- Sits between the two hub plates of a hexacopter, holds them 10 mm apart, and lets each arm be pulled out and put back alone, in the right place.
- Measured from the hub centre: six arms of phenolic laminate, 27 mm wide and 10 mm thick, every 60° from +x. Their roots begin 28 mm out, with corners of 3 mm radius.
- Both plates have M4 holes at (0, ±40) to hold it.
- Four M3 screw heads, 5.7 mm across, hang from the upper plate on a 30.5 mm square.
- Load straps pass through the lower plate between the arms, from 60.5 mm out.
- Full clamp of the arm screws; outdoors.
- 500 a year.

The thickness must match the arms, or the plates clamp one and not the other. So I cut it from the same 10 mm phenolic sheet, by routing, and any error in the sheet's thickness is largely shared. Phenolic must not be flown; for flight, spider and arms are both cut from carbon and epoxy.

Six notches take the arm roots. They are 27.2 mm wide and end 27.9 mm out, which leaves 0.1 mm on each side and at the stop: enough to slide, and little enough to guide the root. Their inside corners are 2.2 mm, smaller than the arm's 3 mm, so the root seats on its end and not on its corners. A 4 mm cutter can still make them.

The notch alone doesn't set the arm's direction: 0.2 mm of play over 18 mm of straight side lets it swing 0.6° either way, or 4 mm at the motor, 410 mm out. The arm's four M4 screws, 40 to 116 mm out in 4.5 mm holes, hold it within 0.4°.

In thickness there is no play, so the spider's two screws and those of the arms already in stay half a turn (0.35 mm) loose until the last arm is in. To change one arm later, take out all screws that pass through it, and ease every other screw through both plates by as much. With the arm back in, take the eased screws out one at a time; each screw gets fresh thread lock before it is tightened.

Between neighbouring notches about 6 mm of sheet is left at the narrowest. The points end about 55 mm out, clear of the straps. The four screw heads get 6.5 mm holes, and a 26 mm bore takes out the middle. Two 4.5 mm holes hold it to both plates.

The model, in FreeCAD:

```python
"""Hub spider. Cut from the arms' sheet. It keeps the hub plates apart, so that the arms slide in one by one."""

import math
import FreeCAD as App
import Part
from FreeCAD import Vector

ROTORS = 6
ARM_STEP = 360 / ROTORS
ARM_T = 10
M4_CLEAR = 4.5
ARM_W = 27
ARM_START = 28
SPIDER_R, SPIDER_PLAY, SPIDER_CORNER = 54, 0.1, 2.2  # its notches guide and stop the arms' roots
SPIDER_BORE, SPIDER_HEAD_HOLE, SPIDER_SCREW_Y = 26, 6.5, 40
STACK = 30.5  # controller stack, 30.5 x 30.5 M3


def turned(x, y, angle):
    c, s = math.cos(math.radians(angle)), math.sin(math.radians(angle))
    return x * c - y * s, x * s + y * c


def quartered(x, y):
    return [(x, y), (-x, y), (-x, -y), (x, -y)]


def outline(points):
    """A polygon with round corners; a point's third number is its own radius."""
    corners = []
    for i, (x, y, r) in enumerate(points):
        p = Vector(x, y, 0)
        before = (Vector(*points[i - 1][:2], 0) - p).normalize()
        after = (Vector(*points[(i + 1) % len(points)][:2], 0) - p).normalize()
        half_angle = before.getAngle(after) / 2
        setback = r / math.tan(half_angle)
        middle = (before + after).normalize() * (r / math.sin(half_angle) - r)
        corners.append((p + before * setback, p + middle, p + after * setback))
    edges = []
    for corner, following in zip(corners, corners[1:] + corners[:1]):
        edges.append(Part.Arc(*corner).toShape())
        edges.append(Part.LineSegment(corner[2], following[0]).toShape())
    return Part.Face(Part.Wire(edges))


def hole(x, y, radius):
    return Part.makeCylinder(radius, ARM_T + 2, Vector(x, y, -1))


SPIDER_HOLES = [(0, end * SPIDER_SCREW_Y) for end in (1, -1)]
STACK_HOLES = quartered(STACK / 2, STACK / 2)

half, stop = ARM_W / 2 + SPIDER_PLAY, ARM_START - SPIDER_PLAY
notch = ((SPIDER_R, -half, 3), (stop, -half, SPIDER_CORNER), (stop, half, SPIDER_CORNER), (SPIDER_R, half, 3))
spider = outline([(*turned(x, y, k * ARM_STEP), r) for k in range(ROTORS) for x, y, r in notch]).extrude(Vector(0, 0, ARM_T))
holes = [hole(0, 0, SPIDER_BORE / 2)]
holes += [hole(x, y, M4_CLEAR / 2) for x, y in SPIDER_HOLES]
holes += [hole(x, y, SPIDER_HEAD_HOLE / 2) for x, y in STACK_HOLES]

result = spider.cut(holes)
Part.show(result)
```
